Design the control panel's face for a small camera head. Datum: centre of the housing's opening; depth runs outward from the back of the panel's circuit board. Sizes in mm.

- Opening: height -16.2 to 16.2, 42.5 wide at height 4, where two housings meet. From there its sides lean in 3 degrees, up and down. Outer surface at depth 7.9, inner about 5.6, both in the middle at height 4. From there the wall leans back 1 degree, up and down. It is flat for 34 across, then curves back at an outside radius of 25: at (±22.5, -16.5) its inner surface is at 4.55.
- Guides: 45.3 apart, front faces at depth 3.1. The panel drops between them and the wall, without screws to the housing.
- Board: 39 x 33 x 1.2, hung from this piece by 2.2 mm screws at (±16.3, ±12.3).
- Display: 26 x 12 at height 8.1, front at 5.5, under a film 27 x 12 x 0.5.
- Keypad: 5.0 high, to be squeezed 0.5 on the board; five 4.4 keys, pitch 6.5, height -2.5.
- Switch stem: 3.6 x 3.4 at (-3, -10.5), moving 2 each way.
- Lamp: (9.5, -10.5).
- Finger loads, indoors. 20,000 a year.

The face is what the user sees and touches, so it is glossy moulded ABS.

The keypad sets the depth. Squeezed to 4.5 mm on a board whose front is at 1.2, it puts the back of the face at 5.7. A 1.8 mm wall brings the front to 7.5, within half a millimetre of the housing's surface.

A flange 45 x 35 x 1.2 mm runs round behind the opening. It slides down between guides and wall and is trapped when the housing closes. The lower corners set its thickness, for there the curved wall comes back to depth 4.55. A 1.5 mm flange, with its front at 4.7, would run 0.15 mm into it, more than the 0.1 mm of play at the guides, and jam. At 1.2 mm the front is at 4.4, which leaves 0.15 mm there. The visible part is 42 mm wide at the housing joint and leans in with the opening, leaving 0.25 mm each side.

Four 4.8 mm posts reach back to the board and take its screws, so the panel is built and tested before it goes in. The film lies flush in a 0.5 mm recess, on a ledge round a 23.4 x 8.4 mm window. Key holes are 4.8 mm, 0.2 clear all round, and the switch slot is 8.4 mm long for its travel.

The model, in CadQuery:

```python
"""Fascia."""

import math
import cadquery as cq

DRAFT, FINE_DRAFT, SHUT_OFF = 1, 0.5, 3  # the last where the mould's steel shuts on steel
PILOT_22 = 1.8
BOSS_22 = 4.8
FILM = 0.5
SEAM_Z = 44
PANEL_Z = 40
PANEL_PCB = 1.2
FASCIA, FASCIA_BACK, FASCIA_FACE = (40, 32), 5.7, 7.5
FASCIA_BELLY = 42  # its width on the seam, from which its sides lean in with those of the housing's opening
FASCIA_FLANGE, FLANGE_SPAN = (45, 35), (3.2, 4.4)  # thin enough to clear the housing's curved wall at the lower corners
PANEL_SCREWS = [(x, y) for x in (-16.3, 16.3) for y in (-12.3, 12.3)]
DISPLAY_V = 8.1
WINDOW = (27, 12)
KEYS = [6.5 * k for k in range(-2, 3)]
KEY_V = -2.5
KEY_D = 4.4
SWITCH_AT = (-3, -10.5)
SWITCH_THROW = 2
LAMP_AT = (9.5, -10.5)


def rise(length, angle):
    return length * math.tan(math.radians(angle))


def mirrored(half):
    """The whole outline from its right half."""
    return [*half, *[(-x, y) for x, y in reversed(half)]]


def level(z):
    return cq.Workplane("XY", origin=(0, 0, z))


def slab(size, start, end, radius, at=(0, 0)):
    """An upright block with rounded corners."""
    return level(start).center(*at).rect(*size).extrude(end - start).edges("|Z").fillet(radius)


def rod(d, start, end, at, draft):
    """Round bosses or holes along Z, d across at start."""
    length = abs(end - start)
    cone = cq.Solid.makeCone(
        d / 2, d / 2 - rise(length, draft), length, cq.Vector(0, 0, start), cq.Vector(0, 0, end - start)
    )
    return cq.Workplane("XY").pushPoints(at).eachpoint(lambda loc: cone.moved(loc))


(wide, high), (back, front), seam = FASCIA, FLANGE_SPAN, SEAM_Z - PANEL_Z
side = [(FASCIA_BELLY / 2 - rise(abs(v - seam), SHUT_OFF), v) for v in (-high / 2, seam, high / 2)]
points = mirrored(side)
face = cq.Sketch().polygon([*points, points[0]]).vertices("<Y or >Y").fillet(0.5).reset()
recess = cq.Sketch().rect(wide - 3, high - 3).vertices().fillet(0.5).reset()
through = FASCIA_FACE - FASCIA_BACK

# flange and face, hollow at the back
fascia = slab(FASCIA_FLANGE, back, front, 1)
fascia = fascia.union(level(front).placeSketch(face).extrude(FASCIA_FACE - front, taper=DRAFT))
fascia = fascia.cut(level(back).placeSketch(recess).extrude(FASCIA_BACK - back, taper=DRAFT))

# screw bosses, with cored holes for thread-forming screws, with draft and a lead-in
fascia = fascia.union(rod(BOSS_22, FASCIA_BACK + 0.3, PANEL_PCB, PANEL_SCREWS, DRAFT))
fascia = fascia.cut(rod(PILOT_22 + 0.05, PANEL_PCB, FASCIA_FACE - 1, PANEL_SCREWS, FINE_DRAFT))
fascia = fascia.cut(rod(PILOT_22 + 0.05 + 2 * 0.3, PANEL_PCB, PANEL_PCB + 0.5, PANEL_SCREWS, 45))

# display window, with a seat for its film
fascia = fascia.cut(
    slab((WINDOW[0] + 0.3, WINDOW[1] + 0.3), FASCIA_FACE - FILM, FASCIA_FACE, 1, (0, DISPLAY_V))
)
fascia = fascia.cut(
    slab((WINDOW[0] - 3.6, WINDOW[1] - 3.6), FASCIA_BACK, FASCIA_FACE, 0.5, (0, DISPLAY_V))
)

# keys, switch and lamp
fascia = fascia.cut(
    level(FASCIA_BACK).pushPoints([(u, KEY_V) for u in KEYS]).circle((KEY_D + 0.4) / 2).extrude(through)
)
fascia = fascia.cut(slab((4.4 + 2 * SWITCH_THROW, 3.8), FASCIA_BACK, FASCIA_FACE, 0.3, SWITCH_AT))
fascia = fascia.cut(level(FASCIA_BACK).pushPoints([LAMP_AT]).circle(1.8 / 2).extrude(through))

result = fascia
```
